- The cover over a tug's controls. It lifts off for service and gives the vehicle its face. Yearly number: 60.
- Datum: deck surface for z; the tug's middle for x; drive axle for y, rearward.
- It covers the deck, which is 438 mm wide and ends ahead at y −316. Its foot ends just above the shells round the deck, so its screws carry it. It may reach forward to y −360 and up to z 180.
- Behind, it meets an upright panel at y −103, 444 mm wide at the foot, leaning in 1.5° each side, 128 mm high.
- Four upright screw seats face outward at x ±219.6, y −290 and −135, z 25. The screws sit in soft grommets, 9.5 mm across the neck.
- Controls are up to 80 mm high. Their cables reach z 125 between y −215 and −126.
- It shows a 160 × 43 mm nameplate, to be read from ahead and above.
- People lean a hand on it.

Sixty large, visible covers a year suit vacuum forming: one tool, a smooth white ABS skin and a 3 mm wall. An injection mould would never pay back.

Forming decides the shape. The hood is open below and behind, so it lifts straight off its tool. The sides lean in 1.5°, matching the panel, and the front's foot leans 3°. Side edges have a 6 mm radius and the brow 45 mm, so the sheet thins less there.

It is 132 mm high, which leaves 4 mm over the highest cables, and reaches from y −102 to −347. The front slopes at about 52°, which gives the nameplate a flat place that faces up and ahead.

A low lip, 7 mm high, runs round the foot. After trimming, four 9.5 mm holes are drilled in a jig. The grommets take up the forming tolerance, which drilled and countersunk plastic wouldn't.

The part in CadQuery (millimetres):

```python
"""Hood. Here z starts at the floor, and the deck's surface lies at z = 320; x and y are the brief's."""

import math
import cadquery as cq

WALL, PAST = 3, 20  # PAST: how far a forming tool runs on beyond the trim line
DRAFT = 3  # the front's foot leans so that it leaves the tool
BODY_HALF = 245
DECK_Z = 320
HOOD_HALF, HOOD_Z, HOOD_REAR, HOOD_DRAFT, HOOD_EDGE_R = 226, 452, -102, 1.5, 6
HOOD_BROW_Y, HOOD_BROW_R, HOOD_FOOT_Y, HOOD_FOOT_Z = -252, 45, -334, 345
HOOD_RIM_Y, HOOD_RIM_H, HOOD_RIM_R, HOOD_RIM_OUT = -347, 7, 14, 1.5
HOOD_SCREW_YS, HOOD_SCREW_Z = (-290, -135), 345
SHELL_HOLE = 9.5


def tan(degrees):
    return math.tan(math.radians(degrees))


def hood_body(wall):
    low, half = DECK_Z - PAST, HOOD_HALF - wall
    rim_top = DECK_Z + HOOD_RIM_H - wall
    rim_width, rim_depth = 2 * (HOOD_HALF + HOOD_RIM_OUT), HOOD_REAR - HOOD_RIM_Y + 2 * PAST

    def rim_section(z):
        grow = (DECK_Z - z) * tan(HOOD_DRAFT) - wall
        return (
            cq.Sketch()
            .rect(rim_width + 2 * grow, rim_depth + 2 * grow)
            .vertices()
            .fillet(HOOD_RIM_R + grow)
        )

    rim = (
        cq.Workplane("XY", origin=(0, HOOD_RIM_Y + rim_depth / 2, low))
        .placeSketch(rim_section(low), rim_section(rim_top).moved(cq.Location(cq.Vector(0, 0, rim_top - low))))
        .loft(ruled=True)
        .faces(">Z")
        .edges()
        .fillet(WALL + 1 - wall)
    )

    side = (
        cq.Workplane("YZ", origin=(-HOOD_HALF - PAST, 0, 0))
        .polyline([
            (HOOD_REAR + PAST, low),
            (HOOD_REAR + PAST, HOOD_Z),
            (HOOD_BROW_Y, HOOD_Z),
            (HOOD_FOOT_Y, HOOD_FOOT_Z),
            (HOOD_FOOT_Y - (HOOD_FOOT_Z - low) * tan(DRAFT), low),
        ])
        .close()
    )
    if wall:
        side = side.offset2D(-wall)
    hood = (
        side.extrude(2 * (HOOD_HALF + PAST))
        .edges("|X")
        .edges(cq.selectors.NearestToPointSelector((0, HOOD_BROW_Y, HOOD_Z)))
        .fillet(HOOD_BROW_R - wall)
        .edges("|X")
        .edges(cq.selectors.NearestToPointSelector((0, HOOD_FOOT_Y, HOOD_FOOT_Z)))
        .fillet(HOOD_EDGE_R + 2 - wall)
    )

    bottom_half = half + PAST * tan(HOOD_DRAFT)
    top_half = half - (HOOD_Z - low) * tan(HOOD_DRAFT)
    front = (
        cq.Workplane("XZ")
        .polyline([
            (-bottom_half, low),
            (bottom_half, low),
            (top_half, HOOD_Z + PAST),
            (-top_half, HOOD_Z + PAST),
        ])
        .close()
        .extrude(-2 * HOOD_RIM_Y)
    )
    return (
        hood.intersect(front)
        .faces("<X or >X")
        .edges()
        .filter(lambda e: e.Center().y < HOOD_REAR and e.Center().z > low + PAST / 2)
        .fillet(HOOD_EDGE_R - wall)
        .union(rim)
    )


trim = cq.Workplane("XY", origin=(0, HOOD_REAR + HOOD_RIM_Y, DECK_Z)).box(
    2 * BODY_HALF, -HOOD_RIM_Y, HOOD_Z, centered=(True, False, False)
)
screw_holes = (
    cq.Workplane("YZ")
    .pushPoints([(y, HOOD_SCREW_Z) for y in HOOD_SCREW_YS])
    .circle(SHELL_HOLE / 2)
    .extrude(BODY_HALF, both=True)
)

result = hood_body(0).cut(hood_body(WALL)).intersect(trim).cut(screw_holes)
```
